Design the wheel that carries a rescue robot's main track at each corner.

- The track is a roller chain of 12.7 mm pitch, with 7.92 mm rollers and 7.95 mm between its inner plates.
- The wheel has 36 teeth, as the flipper track beside it must run at the same speed.
- It sits on a hub's round pilot, 53.95 mm in diameter, against a flange 86 mm across.
- The flange has three M5 threads, evenly spaced on a radius of 37 mm.
- On driven corners a second 86 mm flange bears on the other face.
- Peak torque is 38 N m.
- Grit and wood splinters reach the teeth, and nobody oils the chain during a run.
- Eight a year; low mass matters.

At the pitch radius of 72.9 mm, 38 N m is a chain pull of 521 N, shared by many teeth. Strength is no issue, so wear and mass decide. I take 7075 plate, hard anodised against the grit.

A flat wheel can be laser-cut in one go, teeth included, and only the 54 mm bore is finished afterwards so that it runs true on the pilot. Any boss would mean turning, and the hub already offers a flange.

The plate is 6 mm thick. That leaves about 1 mm on each side between the chain's inner plates, so a slightly skewed chain still drops in.

Three arc-shaped windows, 12 mm wide on a 51 mm radius, take out about 36 g. Their inner edge lies at 45 mm, just outside the 43 mm flange, and nearly 12 mm of rim remains under the teeth. Three 5.5 mm holes take the screws.

The part in CadQuery (millimetres):

```python
"""Main sprocket, in light alloy. The flipper track's sprocket has the same shape, in steel"""

import math
import cadquery as cq

PITCH, ROLLER_D, TEETH = 12.7, 7.92, 36
SPROCKET_T = 6
PILOT_D = 54
SPROCKET_BOLT_R = 37
WINDOW_R, WINDOW_W, WINDOW_ARC = 51, 12, 56
CLEARANCE = {3: 3.4, 4: 4.5, 5: 5.5, 6: 6.6, 8: 9}


def polar(r, angle):
    return cq.Vector(r * math.cos(math.radians(angle)), r * math.sin(math.radians(angle)))


def pitch_radius(pitch, teeth):
    return pitch / 2 / math.sin(math.pi / teeth)


def chain_wheel(pitch, roller_d, teeth):
    """Sprocket teeth, with a roller seat on +X."""
    r, seat_r, step = pitch_radius(pitch, teeth), roller_d / 2 + 0.1, 360 / teeth
    flank = 62 - step / 4
    start = polar(r, 0) + polar(seat_r, 180 + flank)
    outline = cq.Workplane("XY").moveTo(start.x, start.y)
    for k in range(teeth):
        a = k * step
        seat, end = [polar(r, a) + polar(seat_r, a + 180 + turn) for turn in (0, -flank)]
        outline = outline.threePointArc(seat, end)
        for share in (0.45, 0.55):
            tip = polar(r + 0.42 * roller_d, a + share * step)
            outline = outline.lineTo(tip.x, tip.y)
        if k < teeth - 1:
            rim = polar(r, a + step) + polar(seat_r, a + step + 180 + flank)
            outline = outline.lineTo(rim.x, rim.y)
    return outline.close()


def window(middle):
    """Arc-shaped slot with round ends."""
    a, b = middle - WINDOW_ARC / 2, middle + WINDOW_ARC / 2
    inner, outer = WINDOW_R - WINDOW_W / 2, WINDOW_R + WINDOW_W / 2
    start = polar(inner, a)
    return (
        cq.Workplane("XY")
        .moveTo(start.x, start.y)
        .threePointArc(polar(inner, middle), polar(inner, b))
        .threePointArc(polar(WINDOW_R, b) + polar(WINDOW_W / 2, b + 90), polar(outer, b))
        .threePointArc(polar(outer, middle), polar(outer, a))
        .threePointArc(polar(WINDOW_R, a) + polar(WINDOW_W / 2, a - 90), start)
        .close()
        .extrude(SPROCKET_T)
    )


def make_flipper_sprocket():
    sprocket = (
        chain_wheel(PITCH, ROLLER_D, TEETH)
        .extrude(SPROCKET_T)
        .faces(">Z")
        .workplane(origin=(0, 0, 0))
        .hole(PILOT_D)
        .polarArray(SPROCKET_BOLT_R, 0, 360, 3)
        .hole(CLEARANCE[5])
    )
    for middle in (60, 180, 300):
        sprocket = sprocket.cut(window(middle))
    return sprocket


result = make_flipper_sprocket()
```
